Fastest of the compound gears in a small steering servo, this one turns at up to 3,350 rpm on a 1.2 mm steel pin, resting in a round nest 3.3 mm wide and 0.2 mm deep whose floor is the datum. On one side, 7.65 mm away, a brass motor pinion of 8 teeth (module 0.3, 20°), from 0.15 to 1.75 mm high, drives it at 8:43 under a fixed roof at 2.0 mm, and on the same axis, round that roof, it drives an acetal wheel at 8:43 (module 0.3, 20°) between 1.8 and 3.6 mm; another gear rests on its top at 4.0 mm. It passes 0.013 N·m, greased, and must be slid in sideways before the pin is fitted; a well in the nest's floor, 2 mm wide and 0.5 mm deep, is free for moulding marks. Yearly need: 100,000.

Speed matters more than strength here, so I choose plain PA6, which runs well against both brass and acetal. I estimate 55 MPa at the pinion's roots at stall, still to be tested.

A hub, 3 mm across and 0.4 mm high, sits in the nest and centres the gear until the pin is in. The 43-tooth wheel above it is only 1 mm wide, so it passes 0.6 mm under the roof and 0.4 mm under the wheel it drives. The 8-tooth pinion carries on up to 4.0 mm, and its end face bears the next gear on the pin.

Both rings of teeth and the 1.22 mm bore are formed in the core, so they run true to each other. The gate is a ring round the bore's lower mouth. The wheel then fills evenly, shrinks round and has no weld line, and the gate's scar turns freely in the well.

The model, in build123d:

```python
"""First gear."""

import math
from build123d import *

LEAD_IN = 0.3
DECK_Z = 17.8
STAGES = [(0.3, 20, (8, 0.45, 3.22, 2.2), (43, -0.75, 13.16, 12.28)),
          (0.3, 20, (8, 0.4, 3.2, 2.18), (43, -0.65, 13.18, 12.32)),
          (0.45, 25, (8, 0.22, 4.56, 3.16), (27, -0.8, 12.3, 11.1)),
          (0.6, 20, (11, -0.2, 7.7, 6.1), (21, -0.1, 13.22, 11.78))]
PASSING = 0.4
PIN_LEAD = 0.2
GEAR_BORE = 1.22
PIN_BOSS_D = 3
NEST_DEPTH = 0.2
GEAR1_HUB_H = 0.4
GEAR1_W = 1
GEAR2_W = 1.8
GEAR1_Z = DECK_Z - NEST_DEPTH
GEAR2_Z = GEAR1_Z + GEAR1_HUB_H + GEAR1_W + PASSING
GEAR3_Z = GEAR2_Z + GEAR2_W + PASSING
UP = (Align.CENTER, Align.CENTER, Align.MIN)


def level(z):
    return Plane.XY.offset(z)


def gear_outline(z, module, pressure_angle, teeth, shift, tip_d, form_d):
    """Involute teeth whose flanks run without a notch into fully round roots; the first tooth points along +X."""
    alpha, step = math.radians(pressure_angle), 2 * math.pi / teeth
    base_r = module * teeth / 2 * math.cos(alpha)

    def involute(angle):
        return math.tan(angle) - angle

    def half_tooth(r):
        return (math.pi / 2 + 2 * shift * math.tan(alpha)) / teeth + involute(alpha) - involute(math.acos(min(base_r / r, 1)))

    def polar(r, angle):
        return r * math.cos(angle), r * math.sin(angle), 0

    flank = [(form_d + (tip_d - form_d) * part) / 2 for part in (0, 0.1, 0.25, 0.45, 0.7, 1)]
    rising, falling = (Edge.make_spline([Vector(polar(r, side * half_tooth(r))) for r in flank[::-side]]) for side in (-1, 1))
    tip = Edge.make_three_point_arc(rising @ 1, (tip_d / 2, 0), falling @ 0)
    root = Edge.make_tangent_arc(falling @ 1, falling % 1, polar(form_d / 2, step - half_tooth(form_d / 2)))
    with BuildSketch(level(z)) as outline:
        add(Face(Wire([edge.rotate(Axis.Z, 360 * k / teeth) for k in range(teeth) for edge in (rising, tip, falling, root)])))
    return outline.sketch


def pinion_outline(stage, z):
    module, pressure_angle, pinion, _ = STAGES[stage]
    return gear_outline(z, module, pressure_angle, *pinion)


def wheel_outline(stage, z):
    module, pressure_angle, _, wheel = STAGES[stage]
    return gear_outline(z, module, pressure_angle, *wheel)


def bore(d, z0, z1, mouths=(), lead=LEAD_IN):
    """A hole along Z, with a lead-in at each of its ends that is named in mouths."""
    r = d / 2
    low = [(r + lead, z0), (r, z0 + lead)] if z0 in mouths else [(r, z0)]
    high = [(r, z1 - lead), (r + lead, z1)] if z1 in mouths else [(r, z1)]
    with BuildPart() as hole:
        with BuildSketch(Plane.XZ):
            Polygon((0, z0), *low, *high, (0, z1), align=None)
        revolve(axis=Axis.Z)
    return hole.part


pinion_z, top = GEAR1_HUB_H + GEAR1_W, GEAR3_Z - GEAR1_Z
with BuildPart() as gear:
    Cylinder(PIN_BOSS_D / 2, GEAR1_HUB_H, align=UP)
    extrude(wheel_outline(0, GEAR1_HUB_H), GEAR1_W)
    extrude(pinion_outline(1, pinion_z), top - pinion_z)
    add(bore(GEAR_BORE, 0, top, [top], lead=PIN_LEAD), mode=Mode.SUBTRACT)

result = gear.part
```
